This upright plate joins a laser cutter's carriage deck to its height axis. Datum: rear face, bottom edge, centreline.

Behind it: a 20 mm deck, 264 wide, mid-plane 231 up (M8 at ±30, ±95); gussets at ±123.5 (M6 at 273, 303); a chain post (M5 at ±38; 267 and 323 up); an earth screw (M6 at −88, 274 up). In front: two ribs 30 wide at ±60 (M6 at 24, 124, 194, 304); a bearing block (M6 at ±20, 127 up); guards (M5 at ±89; 34.5, 168.5 and 302.5 up). On top, 337 up: a plate (M8 at ±100).

A beam passes 12 mm behind, up to height 219. Deck, ribs, block and top plate must keep their alignment after removal. Worst load: 2140 N upward, 178 mm ahead of the rear face. 100 a year.

Everything on the height axis is aligned to this plate, so it is one solid piece of 6061: 264 x 337 x 25 mm, milled and anodised. The earth screw's thread and a seat 14 mm across round it are masked and stay bare, as the anodised skin does not conduct.

The upward load bends it at the deck's screw row: 2140 N x 165 mm = 354 N m. The holes leave 192 mm of width there, so the stress is about 18 MPa. The 25 mm also gives the top edge enough metal for M8 threads, with 8.5 mm either side.

Screws for ribs and bearing block go in from the rear, with sunk heads, because the beam passes only 12 mm behind. Screws for deck and gussets go in from the front. The deck's lie at ±30 and ±95, between and outside the ribs, so they can be reached with the ribs in place.

For alignment there are 6 mm dowel holes for ribs and block, and 8 mm pin holes for deck and top plate. The neighbours are set true first, and each blind seat is then drilled through the hole in the mating piece.

The part in CadQuery (millimetres):

```python
"""Back plate."""

import cadquery as cq

PITCH = {3: 0.5, 4: 0.7, 5: 0.8, 6: 1, 8: 1.25, 10: 1.5, 12: 1, 20: 2.5, 24: 1.5}
CLEAR = {3: 3.2, 4: 4.5, 5: 5.5, 6: 6.6, 8: 9, 10: 11, 12: 13, 20: 21}
COUNTERBORE = {4: (8.5, 7), 5: (9, 7), 6: (11, 7), 8: (14, 9)}
DOWEL = (6, 30)
PIN = 8
BLOCK = {25: (40, 5.5, 48, 84, 58, 35, 6, 8), 15: (28, 4.3, 34, 61.4, 39.4, 26, 4, 5)}
TABLE = 20  # thickness of the carriage deck
BEAM_Z = 1048
BEAM_SEAT = 144
X_SEAT = BEAM_Z + BEAM_SEAT
DECK_Z = X_SEAT + BLOCK[25][0]
CARRIAGE_HALF = 132
DECK_TOP = DECK_Z + TABLE
BACK_X, BACK_THICK, BACK_Z, BACK_HEIGHT = 162, 25, 1011, 337
BACK_FACE = BACK_X + BACK_THICK
DECK_BOLTS, DECK_PINS = (-95, -30, 30, 95), (-118, 118)
GUSSET_THICK = 15
GUSSET_Y = CARRIAGE_HALF - GUSSET_THICK / 2 - 1
GUSSET_FACE_SCREWS = (32, 62)
Z_RAIL_Y = 60
RIB_SCREWS = (1035, 1135, 1205, 1315)
RIB_DOWELS = (1060, 1290)
SCREW_LOW = 1148
BEARING_BLOCK, BEARING_BLOCK_SCREWS, BEARING_BLOCK_DOWELS = (60, 84, 20), (-20, 20), (-34, 34)
TOP_PLATE_SCREWS = [(x, way * y) for x, y in ((BACK_X + BACK_THICK / 2, 100), (BACK_FACE + 28, Z_RAIL_Y)) for way in (-1, 1)]
TOP_PLATE_PINS = [(BACK_X + BACK_THICK / 2, y) for y in (-75, 75)]
Z_GUARD_Y = 108
Z_GUARD_SCREWS = (-134, 0, 134)
Z_GUARD_IN = 19
REAR_POST = (78, 1270, 1541)
POST_SCREWS = [(y, z) for y in (-38, 38) for z in (8, 64)]
CARRIAGE_EARTH = (-88, 1285)

# Faces of the plate, each with its normal outward
FRONT = cq.Workplane("YZ", origin=(BACK_THICK, 0, 0))
REAR = cq.Workplane(cq.Plane(origin=(0, 0, 0), xDir=(0, -1, 0), normal=(-1, 0, 0)))  # local x runs along -y
TOP = cq.Workplane("XY", origin=(0, 0, BACK_HEIGHT))


def both(half):
    return -half, half


def holes(body, face, points, d, depth=None):
    return body.copyWorkplane(face).pushPoints(points).hole(d, depth)


def blind_threads(body, face, points, size, depth):
    body = holes(body, face, points, size, depth)
    return holes(body, face, points, round(size - PITCH[size] + 0.01, 1), depth + 3 * PITCH[size])


def drilled(body, face, points, d, depth):
    """Blind holes with the drill's point."""
    point = cq.Solid.makeCone(d / 2 - 0.1, 0, 0.29 * d, cq.Vector(0, 0, -depth), cq.Vector(0, 0, -1))
    body = holes(body, face, points, d, depth)
    return body.copyWorkplane(face).pushPoints(points).cutEach(lambda loc: point.moved(loc), True)


def counterbores(body, face, points, size):
    return body.copyWorkplane(face).pushPoints(points).cboreHole(CLEAR[size], *COUNTERBORE[size])


Z_DOWELS = [(y, z) for y in both(Z_RAIL_Y) for z in RIB_DOWELS] + [(y, SCREW_LOW - BEARING_BLOCK[2] / 2) for y in BEARING_BLOCK_DOWELS]
BACK_FACE_PINS, BACK_EDGE_PINS = [(y, DECK_Z + TABLE / 2 - BACK_Z) for y in DECK_PINS], [(x - BACK_X, y) for x, y in TOP_PLATE_PINS]

plate = cq.Workplane("XY").box(BACK_THICK, 2 * CARRIAGE_HALF, BACK_HEIGHT, centered=(False, True, False))
plate = counterbores(plate, FRONT, [(y, DECK_Z + TABLE / 2 - BACK_Z) for y in DECK_BOLTS], 8)
plate = counterbores(plate, FRONT, [(y, DECK_TOP + z - BACK_Z) for y in both(GUSSET_Y) for z in GUSSET_FACE_SCREWS], 6)
plate = counterbores(plate, REAR, [(-y, z - BACK_Z) for y in both(Z_RAIL_Y) for z in RIB_SCREWS], 6)
plate = counterbores(plate, REAR, [(-y, SCREW_LOW - BEARING_BLOCK[2] / 2 - BACK_Z) for y in BEARING_BLOCK_SCREWS], 6)
plate = blind_threads(plate, REAR, [(-y, REAR_POST[1] + z - BACK_Z) for y, z in POST_SCREWS], 5, 11)
plate = blind_threads(plate, REAR, [(-CARRIAGE_EARTH[0], CARRIAGE_EARTH[1] - BACK_Z)], 6, 14)
plate = blind_threads(plate, FRONT, [(y, BACK_HEIGHT / 2 + z) for y in both(Z_GUARD_Y - Z_GUARD_IN) for z in Z_GUARD_SCREWS], 5, 11)
plate = blind_threads(plate, TOP, [(x - BACK_X, y) for x, y in TOP_PLATE_SCREWS[:2]], 8, 20)
plate = holes(plate, FRONT, [(y, z - BACK_Z) for y, z in Z_DOWELS], DOWEL[0])
plate = holes(plate, FRONT, BACK_FACE_PINS, PIN)
plate = drilled(plate, TOP, BACK_EDGE_PINS, PIN, 20)

result = plate
```
